Seventy a year: the main half of each link in a ladder-climbing snake robot, 56 mm round, used dry. It joins one servo to the next.

Datum: the link's joint, x to the tail, z toward the servo's output. The part fills z > 0, and other pieces close it at z = 0.

- Own servo: 46.5 × 28.5 × 34 mm, front at x = −11.25. M2.5 threads, 3 mm deep, at x = 8.25 and 32.25, y = ±14.25, z = 6. Its output, 20.5 mm across, has its face at z = 19.
- Link ahead: swings ±90°. Cheeks of 19.5 mm radius turn at z = 19. Teeth 2 mm thick, at 5 mm pitch from z = 0, have tips 17.5 mm from the axis.
- Next servo: x = 70, axis along y, output at y = −19, idler at +19, M2 threads on 16 mm circles. Its link has a 56 mm ball nose and 3 mm slots at 5 mm pitch. The output has an 8 mm boss, 2 mm high. Three leads, up to 2.2 mm thick, come out of the idler's 9 mm bore and run on through this link's cheek.

Loads: 4 N·m at the output, 57 N from a rung. Rungs of 19 mm must slide past.

Both joints meet in this piece, so it runs the full length in one print. It is ABS, printed on the parting face so that the layers follow the fork and the fins. The skin is 1.8 mm thick, and 1.2 mm between servo and cheek.

**Front.** A hollow ball nose is flattened at z = 18.5 for the cheeks. Slots of 3 mm give each tooth 0.5 mm a side. Their floor, 16 mm from the spine, clears the tips by 1.5 mm. They end 29 mm from the axis, so the links touch at 92°, just past full travel.

**Middle.** The servo lies in a pocket with 0.25 mm of play, closing to 0.1 mm at the pads where its four side screws pull.

**Rear.** Five sloped teeth fill the corner that a rung would drop into. The cheeks hold steel sleeves in 2.97 mm reamed holes, because screw preload would creep in plastic. Six output sleeves, three of them here, take 4/(6 × 0.008) = 83 N each.

Four dowels and two inserts sit in the parting face.

The part in build123d (millimetres):

```python
"""Link shell."""

import functools
import math
from build123d import *

LINK = 70
BODY_R = 28
WALL = 1.8  # three beads
PLAY = 0.25  # round what lies in a printed pocket
PUSH = 0.1  # a side, where a piece is pushed into place and then screwed
LEAD_IN = 0.4
ROOM_ROUND = 1  # in the hollow between fins and fork
SHELL, COVER = 1, -1  # the horn side and the idler side of a link
FAR = 60  # a cut that runs right through
SERVO_L = 46.5
SERVO_W = 28.5
SERVO_NOSE = 11.25  # axis to the near end
SERVO_MID, SERVO_END = SERVO_L / 2 - SERVO_NOSE, SERVO_L - SERVO_NOSE
SIDE_X = 32.25
SIDE_PITCH = 24
SIDE_Z = 6
SIDE_ROWS = (SIDE_X - SIDE_PITCH, SIDE_X)
HORN_D = 20.5
HORN_FACE = 19
HORN_PCD = 16
BOSS_D = 8
CAP_BORE = 9
SLOT, FIN, TEETH = 3, 2, 5  # a tooth has 0.5 mm each side, for 0.1 at the screws, 0.1 at the horn and 0.2 in the prints
COMB_PITCH = SLOT + FIN
ROOT_R = BODY_R + 1  # slots and shoulders end here, and meet the neighbour 2 degrees past full travel
LIP_X, LIP_Y = 15, 4.5  # where the shoulder's lip ends over the cheek
LIP_MITRE = (24, 22.5)  # its blunt edge runs on toward this point
RAMP_L, RAMP_DROP = 7, 2  # lips and teeth fall toward their ends, so that a rung rides up them
NOSE_TOP = HORN_FACE - 0.5  # the flats over which the neighbour's cheeks turn
POCKET_TOP = NOSE_TOP - 1.2
ROOF_END, ROOF_STEP = 24, 2.2  # where the pocket's roof steps up into the hollow
FIN_RAMP = (3, 0.5)  # length and rise of the fins' lead, out of the ball
FLANK = 16  # floor of the slots along the servo
TOOTH_R, TOOTH_TIP, TOOTH_ROUND = BODY_R + 0.5, FLANK + 1.5, 1
SLEEVE_D, SLEEVE_BORE, SLEEVE_L = 3, 2.2, 3.2  # each screw clamps a sleeve onto horn or idler, metal on metal
SLEEVE_SINK, FORK_SINK = 3.2, 4.8  # the mouth of its hole
CHEEK_SEAT = HORN_FACE + SLEEVE_L
IDLER_CHEEK = HORN_FACE + PLAY  # the other cheek seats on the horn; here the sleeves bridge the gap
CHEEK_R = 19.5  # leaves a blunt rim
CHEEK_ROOM = CHEEK_R + 2  # the square foot of the shoulder that it turns under
RECESS_D = 21
CHEEK_HOLLOW = 13  # the cheeks are hollow up to this far from the axis
WAY_ROOF, WAY_W, WAY_ROUND = 25.6, 8.6, 1.5  # wire way in the idler cheek, and the round that the lead turns on
HORN_SCREWS = (45, 90, 135)  # degrees from the cheek's tip, in each shell
IDLER_SCREWS = (45, 90)  # clear of the wire way
M2_CLEAR, M2_SINK, M25_CLEAR, M25_SINK = 2.4, 4.4, 2.7, 5.2
HORN_SCREW_L, SIDE_SCREW_L, CLOSE_SCREW_L = 5, 10, 12
PRESS, SLIP = 0.03, 0.1  # reamed holes lie so much under what is pressed in, drilled ones so much over what slips in
SIDE_SEAT = SERVO_W / 2 + SIDE_SCREW_L - 2.5
CLOSE_SEAT = 8.5
NOTCH_Z = 15.5
INSERT_D = 3
INSERT_HOLE = 5.5
DOWEL_D = 2
DOWEL_HOLE = 3.1
DOWEL_Y = 17.2
PILLAR_D = 7.2
PAD_L, PAD_H = 10, 10.5  # the pads that the side screws draw onto the servo
PADS = (SIDE_ROWS[0], SERVO_END - PAD_L / 2)
SINK_WALL = 1.2  # two beads between a rear screw's counterbore and the leads
SEAM_X, LAP_Y = PADS[0] - PAD_L / 2, 19.6  # the nose cap ends ahead of the fins, and the cover's arms lap over its pads
STOP_T, STOP_H = 3.6, 13.5  # the shell's rib behind the servo
NOSE_RIBS = (-7, SEAM_X - WALL / 2)  # across the nose, beside the servo
NOSE_SCREW, WAIST_SCREW = (-15.25, 0), (41, -20)
LINK_SCREWS = (NOSE_SCREW, WAIST_SCREW)
FRONT_DOWELS, REAR_DOWELS = (((x, DOWEL_Y), (x, -DOWEL_Y)) for x in SIDE_ROWS)  # for the nose cap, and for the cover
LINK_DOWELS = FRONT_DOWELS + REAR_DOWELS
LOW = (Align.CENTER, Align.CENTER, Align.MIN)
HIGH = (Align.CENTER, Align.CENTER, Align.MAX)
FORK = Location((LINK, 0, 0), (90, 0, 0))  # the next servo's frame with its joint straight
COMB_LAYERS = [(k - TEETH // 2) * COMB_PITCH for k in range(TEETH)]


@functools.cache
def capsule(front, back, radius, side):
    """Half of a tube with a ball at each end; half a ball if they lie together."""
    with BuildPart() as body:
        with BuildSketch():
            with Locations(((front + back) / 2, 0)):
                if back > front:
                    SlotCenterToCenter(back - front, 2 * radius)
                else:
                    Circle(radius)
            split(bisect_by=Plane.XZ, keep=Keep.BOTTOM)
        revolve(axis=Axis.X, revolution_arc=180 * side)
    return body.part


@functools.cache
def fin_slots():
    """The slots between the fins, down to the servo's flanks."""
    with BuildPart() as slots:
        with BuildSketch(*[Plane.XY.offset(z - SLOT / 2) for z in COMB_LAYERS]):
            Rectangle(2 * FAR, 2 * FAR)
            Rectangle(2 * FAR, 2 * FLANK, mode=Mode.SUBTRACT)
        extrude(amount=SLOT)
        Cylinder(ROOT_R, 2 * FAR, rotation=(90, 0, 0), mode=Mode.INTERSECT)
    return slots.part


@functools.cache
def lip_cut(side):
    """Ramps and blunts the shoulder's lip over the neighbour's cheek."""
    with BuildPart() as cut:
        with BuildSketch():
            Polygon((LIP_X - RAMP_L, BODY_R - 2 * RAMP_DROP), (LIP_X + 2 * RAMP_L, BODY_R + RAMP_DROP), (LIP_X - RAMP_L, BODY_R + RAMP_DROP), align=None)
        revolve(axis=Axis.X, revolution_arc=180 * side)
        Box(2 * FAR, 2 * FAR, 2 * NOSE_TOP, mode=Mode.SUBTRACT)
        with BuildSketch(Plane.XY.offset(side * NOSE_TOP)):
            Polygon((0, 0), (LIP_X, 0), (LIP_X, LIP_Y), LIP_MITRE, (0, LIP_MITRE[1]), align=None)
            mirror(about=Plane.XZ)
        extrude(amount=BODY_R, dir=(0, 0, side))
    return cut.part


@functools.cache
def finned_half(back, side):
    """Half a link with its nose hollowed: ball, fins, shoulders and the tube behind them."""
    start = SEAM_X + PLAY
    with BuildPart() as half:
        with BuildSketch():
            with BuildLine():
                Polyline((back + BODY_R, 0), (start, 0), (start, BODY_R - FIN_RAMP[1]), (start + FIN_RAMP[0], BODY_R), (back, BODY_R))
                RadiusArc((back, BODY_R), (back + BODY_R, 0), BODY_R)
            make_face()
        revolve(axis=Axis.X, revolution_arc=180 * side)
        add(fin_slots(), mode=Mode.SUBTRACT)
        add(capsule(0, 0, BODY_R, side))
        with BuildSketch(Plane.XZ):  # the neighbour's cheeks turn here
            Circle(ROOT_R)
            Rectangle(2 * CHEEK_ROOM, 2 * FAR, mode=Mode.INTERSECT)
            Rectangle(2 * FAR, 2 * NOSE_TOP, mode=Mode.SUBTRACT)
        extrude(amount=FAR, both=True, mode=Mode.SUBTRACT)
        add(lip_cut(side), mode=Mode.SUBTRACT)
        add(nose_room(side), mode=Mode.SUBTRACT)
    return half.part


@functools.cache
def cap_outline(play, lap, roof_end):
    """What belongs to the nose cap: the front of the ball, the front pads and the roof between them."""
    with BuildPart() as outline:
        with BuildSketch():
            for end, half_width in ((SEAM_X + play, FAR), (SEAM_X + PAD_L + play, LAP_Y + lap), (roof_end, SERVO_W / 2 + play)):
                with Locations((end, 0)):
                    Rectangle(FAR, 2 * half_width, align=(Align.MAX, Align.CENTER))
        extrude(amount=HORN_FACE, both=True)
    return outline.part


@functools.cache
def shell_blank(back, side):
    """A shell with its whole nose, or a cover, which carries the fins and keeps clear of the neighbour's cheek."""
    with BuildPart() as blank:
        add(finned_half(back, side))
        if side == COVER:
            add(cap_outline(PLAY, PUSH, CHEEK_R + 2 * PLAY), mode=Mode.SUBTRACT)
    return blank.part


@functools.cache
def pillars(spots):
    """A pillar round each closing screw, webbed out to the wall."""
    with BuildPart() as posts:
        with BuildSketch():
            for x, y in spots:
                SlotCenterPoint((x, y + math.copysign(BODY_R, y)) if y else (x - BODY_R, y), (x, y), PILLAR_D)
        extrude(amount=FAR, both=True)
    return posts.part


@functools.cache
def nose_room(side):
    """The hollow of the ball nose, less its ribs, front pads and pillar."""
    with BuildPart() as room:
        add(capsule(0, 0, BODY_R - WALL, side))
        Box(2 * FAR, 2 * FAR, 2 * POCKET_TOP, mode=Mode.INTERSECT)
        with Locations(*[(x, 0, 0) for x in NOSE_RIBS]):
            Box(WALL, 2 * FAR, 2 * FAR, mode=Mode.SUBTRACT)
        with Locations((PADS[0], 0, 0)):
            Box(PAD_L, 2 * FAR, 2 * FAR, mode=Mode.SUBTRACT)
        add(pillars((NOSE_SCREW,)), mode=Mode.SUBTRACT)
    return room.part


@functools.cache
def waist_room(back, side):
    """The hollow behind the fins and the lip's ramp, less the rear pads and the walls behind their counterbores."""
    with BuildPart() as room:
        add(capsule(0, back, BODY_R - WALL, side))
        split(bisect_by=Plane.YZ.offset(LIP_X - WALL), keep=Keep.TOP)
        Cylinder(ROOT_R + WALL, 2 * FAR, rotation=(90, 0, 0), mode=Mode.SUBTRACT)
        fillet(room.edges().filter_by(lambda edge: edge.geom_type in (GeomType.BSPLINE, GeomType.ELLIPSE)), ROOM_ROUND)
        split(bisect_by=Plane.YZ.offset(LIP_X + RAMP_L), keep=Keep.TOP)
        with Locations((PADS[1], 0, 0)):
            Box(PAD_L, 2 * FAR, 2 * PAD_H, mode=Mode.SUBTRACT)
        with Locations(*[(SIDE_X, way * (SIDE_SEAT - SINK_WALL + FAR / 2), 0) for way in (1, -1)]):
            Box(M25_SINK + 2 * SINK_WALL, FAR, 2 * PAD_H, mode=Mode.SUBTRACT)
    return room.part


@functools.cache
def fork_wall():
    """What stays solid at a fork: the wall behind the teeth, the cheeks' inner walls and their ends."""
    with BuildPart() as wall:
        with BuildSketch():
            with Locations((LINK, 0)):
                Circle(ROOT_R + WALL)
                Rectangle(2 * FAR, 2 * (HORN_FACE + WALL), mode=Mode.INTERSECT)
            with Locations((LINK - CHEEK_HOLLOW, 0)):
                Rectangle(FAR, 2 * FAR, align=(Align.MIN, Align.CENTER))
        extrude(amount=FAR, both=True)
    return wall.part


def up_to_fork(hollow):
    """Ends a hollow at the fork's wall, and rounds the wedge that this leaves under the skin."""
    with BuildPart() as room:
        add(hollow)
        add(fork_wall(), mode=Mode.SUBTRACT)
        fillet(room.edges(Select.NEW).filter_by(lambda edge: abs(edge.center().Z) > BODY_R / 2), ROOM_ROUND)
    return room.part


@functools.cache
def servo_pocket():
    """The servo's pocket with its lead-in, the windows for horn and idler, and the side screws' holes."""
    with BuildPart() as pocket:
        with Locations((SERVO_MID, 0, 0)):
            Box(SERVO_L + 2 * PLAY, SERVO_W + 2 * PLAY, 2 * POCKET_TOP)
        with Locations((ROOF_END, 0, 0)):
            Box(SERVO_END - ROOF_END, SERVO_W + 2 * PLAY, 2 * (POCKET_TOP + ROOF_STEP), align=(Align.MIN, Align.CENTER, Align.CENTER))
        with Locations(*[(x, way * ((SERVO_W + WALL) / 2 + PUSH), 0) for x in PADS for way in (1, -1)]):
            Box(PAD_L, WALL, 2 * PAD_H, mode=Mode.SUBTRACT)
        with BuildSketch():
            with Locations((SERVO_MID, 0)):
                Rectangle(SERVO_L + 2 * (PLAY + LEAD_IN), SERVO_W + 2 * (PLAY + LEAD_IN))
        extrude(amount=2 * LEAD_IN, both=True, taper=45)
        Cylinder(HORN_D / 2 + 2 * PLAY, 2 * HORN_FACE)
        with Locations(*side_screws(SHELL), *side_screws(COVER)):
            Cylinder(M25_SINK / 2, BODY_R, align=LOW)
            Cylinder(M25_CLEAR / 2, SIDE_SCREW_L, align=HIGH)
    return pocket.part


@functools.cache
def comb_teeth():
    """The fork's teeth, with ramped and rounded tips, clear of the next link's nose and flanks."""
    tip = LINK - TOOTH_TIP
    with BuildPart() as teeth:
        with BuildSketch() as profile:
            Polygon((tip - 2 * RAMP_L, 0), (tip, 0), (tip, BODY_R - RAMP_DROP), (tip - 2 * RAMP_L, BODY_R + RAMP_DROP), align=None)
            fillet(profile.vertices().group_by(Axis.X)[-1].sort_by(Axis.Y)[-1], TOOTH_ROUND)
        revolve(axis=Axis.X)
        with BuildSketch():
            with Locations(*[(LINK, y) for y in COMB_LAYERS]):
                Rectangle(2 * FAR, FIN)
        extrude(amount=FAR, both=True, mode=Mode.INTERSECT)
        with Locations(FORK):
            Sphere(TOOTH_R, mode=Mode.SUBTRACT)
    return teeth.part


@functools.cache
def wire_way():
    """From the idler's bore into the hollow of the cheek, over a round."""
    bore, floor = CAP_BORE / 2, HORN_FACE + WALL
    with BuildPart() as way:
        with BuildSketch() as profile:
            with Locations((LINK, 0)):
                Polygon((0, 0), (0, WAY_ROOF), (-CHEEK_HOLLOW, WAY_ROOF), (-CHEEK_HOLLOW, floor), (-bore, floor), (-bore, 0), align=None)
            fillet(profile.vertices().sort_by_distance((LINK - bore, floor, 0))[0], WAY_ROUND)
        extrude(amount=WAY_W / 2, both=True)
        with Locations(FORK):
            Cylinder(bore, WAY_ROOF, align=HIGH)
    return way.part


@functools.cache
def fork_gap():
    """The gap between the cheeks with its lead-in, the horn's pilot bore, the outer recess over its screws, the wire way and the sleeves' holes."""
    with BuildPart() as gap:
        with Locations((LINK, 0, 0)):
            Cylinder(ROOT_R, 2 * FAR)
        with BuildSketch(Plane.XZ.offset(HORN_FACE), Plane.XZ.offset(-IDLER_CHEEK - BODY_R)):  # the cheeks
            SlotCenterPoint((LINK / 2, 0), (LINK, 0), 2 * CHEEK_R)
        extrude(amount=BODY_R, mode=Mode.SUBTRACT)
        add(comb_teeth(), mode=Mode.SUBTRACT)
        with BuildSketch(Plane.YZ.offset(LINK - RECESS_D / 2 - WALL)):
            with Locations((LEAD_IN - HORN_FACE, 0), (IDLER_CHEEK - LEAD_IN, 0)):
                RegularPolygon(2 * LEAD_IN, 4)
        extrude(amount=FAR)
        with Locations(FORK):
            Cylinder(BOSS_D / 2 + PUSH, BODY_R, align=LOW)
        with Locations(FORK * Location((0, 0, CHEEK_SEAT))):
            Cylinder(RECESS_D / 2, BODY_R, align=LOW)
        add(wire_way())
        with Locations(*fork_screws(SHELL), *fork_screws(COVER)):
            Cylinder(FORK_SINK / 2, BODY_R, align=LOW)
            Cylinder((SLEEVE_D - PRESS) / 2, HORN_SCREW_L, align=HIGH)
            Cone(SLEEVE_BORE / 2, SLEEVE_SINK / 2, (SLEEVE_SINK - SLEEVE_BORE) / 2, align=HIGH)
    return gap.part


def dowel_bore(side):
    """A dowel is pressed into the shell, and slips into cover or cap."""
    return DOWEL_D - PRESS if side == SHELL else DOWEL_D + SLIP


@functools.cache
def closing_holes(screws, dowels, side):
    """Sunk screw holes on the cover's side, holes for the inserts on the shell's, and the dowels' holes in both."""
    with BuildPart() as holes:
        if side == COVER:
            with Locations(*closing_screws(screws)):
                Cylinder(M2_SINK / 2, BODY_R, align=LOW)
                Cylinder(M2_CLEAR / 2, CLOSE_SCREW_L, align=HIGH)
        else:
            with Locations(*screws):
                Cylinder(INSERT_D / 2, INSERT_HOLE, align=LOW)
        for spot in dowels:
            with Locations(spot):
                Cylinder(dowel_bore(side) / 2, 2 * DOWEL_HOLE)
    return holes.part


def notches(spots, centre, depth):
    """Open the counterbores away from the point `centre` on the spine."""
    with BuildPart() as cuts:
        with BuildSketch(Plane.XY.offset(-depth)):
            for spot in map(Vector, spots):
                SlotCenterPoint(spot + (spot - Vector(centre, 0)).normalized() * M2_SINK, spot, M2_SINK)
        extrude(amount=-BODY_R)
    return cuts.part


def closing_screws(spots):
    """Seats of the screws that go in from the cover's side."""
    return [Location((x, y, -CLOSE_SEAT), (180, 0, 0)) for x, y in spots]


def side_screws(side):
    """Seats of the four screws that hold the servo in one half of the link."""
    return [Location((x, way * SIDE_SEAT, side * SIDE_Z), (-90 * way, 0, 0)) for way in (-1, 1) for x in SIDE_ROWS]


def fork_screws(side):
    """Seats of the screws that hold one shell on the next horn and idler."""
    return [FORK * Rotation(0, 0, side * angle) * Location((HORN_PCD / 2, 0, way * CHEEK_SEAT), (90 - 90 * way, 0, 0))
            for way, angles in ((1, HORN_SCREWS), (-1, IDLER_SCREWS)) for angle in angles]


side = SHELL

with BuildPart() as room:
    add(up_to_fork(waist_room(LINK, side)))
    add(pillars(LINK_SCREWS), mode=Mode.SUBTRACT)
    if side == SHELL:
        Box(2 * LINK, STOP_T, 2 * STOP_H, mode=Mode.SUBTRACT)
with BuildPart() as shell:
    add(shell_blank(LINK, side))
    add(room.part, mode=Mode.SUBTRACT)
    add(servo_pocket(), mode=Mode.SUBTRACT)
    add(fork_gap(), mode=Mode.SUBTRACT)
    add(closing_holes(LINK_SCREWS, LINK_DOWELS, side), mode=Mode.SUBTRACT)
    if side == COVER:
        add(notches([WAIST_SCREW], WAIST_SCREW[0], NOTCH_Z), mode=Mode.SUBTRACT)

result = shell.part
```
